- Insulates one motor coil from its iron tooth and from the yoke outside it.
- Datum: the tooth's foot, z = 0, 53 mm from the motor's axis; z points outward.
- Tooth: 14.5 mm wide, 138 long, up to 1.5 over.
- Yoke: a flat at z = 21.75, 29.6 wide, then a second flat on each side, turned by 15° and 76.0 mm from the motor's axis. It slides on lengthwise afterwards.
- Coil: wound beforehand, and pushed on from z = 0. Opening 17.5 wide with 136 mm straights and round ends, 29.5 wide outside, lying from z = 2.8 to 20.2.
- A loose cheek closes the coil's inner side.
- Voltage: 200 V drive; at least 3.5 mm of creepage from coil to yoke.
- Heat: 155 °C, then cast in epoxy.
- 48,000 a year.

The coil arrives finished, so one end must stay open. The bobbin is a sleeve with a cheek at the yoke's end only. PPS with 40 % glass stands the heat and fills 1 mm walls. Sleeve and passage both widen by 0.5° a side toward the cheek, so the piece leaves its mould without slides.

The passage is 15 mm wide at the free end, which gives 0.25 mm a side on the tooth. Three small ribs a side bridge that play, and the tooth shaves them if they are tight. The round ends leave 0.9 mm beyond each corner of the tooth, enough for a long stack.

The cheek is 32 mm wide and 158 long. Skirts reach 3 mm down the coil's sides, so that from their lower edge to the yoke is about 4 mm. A square corner would run 0.07 mm into the yoke's slanting flat; rounded to 1.3 mm, it clears by 0.2.

The model, in build123d:

```python
"""Bobbin. A sleeve with the outer cheek; the finished coil slides over its free end. Its y runs along the stack, and its z outward along the tooth."""

from build123d import *

STACK_L = 138
TOOTH_W = 14.5
SHOE_BACK = 53
YOKE_FLAT = 74.75
WIRE_W = 6
BOBBIN_WALL, BOBBIN_PLAY, BOBBIN_DRAFT = 1, 0.25, 0.5
BOBBIN_H = YOKE_FLAT - SHOE_BACK - BOBBIN_PLAY
BOBBIN_TUBE = TOOTH_W + 2 * (BOBBIN_PLAY + BOBBIN_WALL)  # at its free end
BOBBIN_L, BOBBIN_EDGE_R = STACK_L + 20, 1.3
CRUSH_W, CRUSH_PITCH = 1.5, 50  # three ribs a side bridge the play; the tooth shaves them if they are tight
SKIRT_H = 3  # the outer cheek reaches down the coil's sides: 4 mm of creepage to the yoke
COIL_R = (BOBBIN_TUBE + WIRE_W) / 2 + BOBBIN_PLAY
COIL_W = 2 * COIL_R + WIRE_W
BOBBIN_W = COIL_W + 2 * (BOBBIN_PLAY + BOBBIN_WALL)
COIL_STRAIGHT = STACK_L - 2  # the round ends of the bobbin take a stack that is 1.5 too long


def outline(corners, plane=Plane.XY):
    """A closed outline; a third number rounds that corner."""
    with BuildSketch(plane) as sketch:
        Polygon(*[corner[:2] for corner in corners], align=None)
        for x, y, radius in (corner for corner in corners if len(corner) > 2):
            fillet(sketch.vertices().sort_by_distance((x, y, 0))[0], radius)
    return sketch.sketch


def section(corners):
    """An outline across the piece, as (x, z) corners."""
    return outline(corners, Plane.XZ)


def bobbin_passage():
    """The way of the tooth, which widens toward the outer cheek."""
    with BuildPart() as passage:
        with BuildSketch():
            SlotCenterToCenter(COIL_STRAIGHT, BOBBIN_TUBE - 2 * BOBBIN_WALL, rotation=90)
            with GridLocations(TOOTH_W + BOBBIN_WALL, CRUSH_PITCH, 2, 3):
                Rectangle(BOBBIN_WALL, CRUSH_W, mode=Mode.SUBTRACT)
        extrude(amount=BOBBIN_H, taper=-BOBBIN_DRAFT)
    return passage.part


passage = True

half, inner, under = BOBBIN_W / 2, BOBBIN_W / 2 - BOBBIN_WALL, BOBBIN_H - BOBBIN_WALL
skirt = [(half, BOBBIN_H, BOBBIN_EDGE_R), (half, under - SKIRT_H), (inner, under - SKIRT_H), (inner, under)]
with BuildPart() as bobbin:
    extrude(section([*skirt, *[(-x, *rest) for x, *rest in reversed(skirt)]]), amount=BOBBIN_L / 2, both=True)
    with BuildSketch():
        SlotCenterToCenter(COIL_STRAIGHT, BOBBIN_TUBE, rotation=90)
    extrude(amount=BOBBIN_H, taper=-BOBBIN_DRAFT)
    if passage:
        add(bobbin_passage(), mode=Mode.SUBTRACT)

result = bobbin.part
```
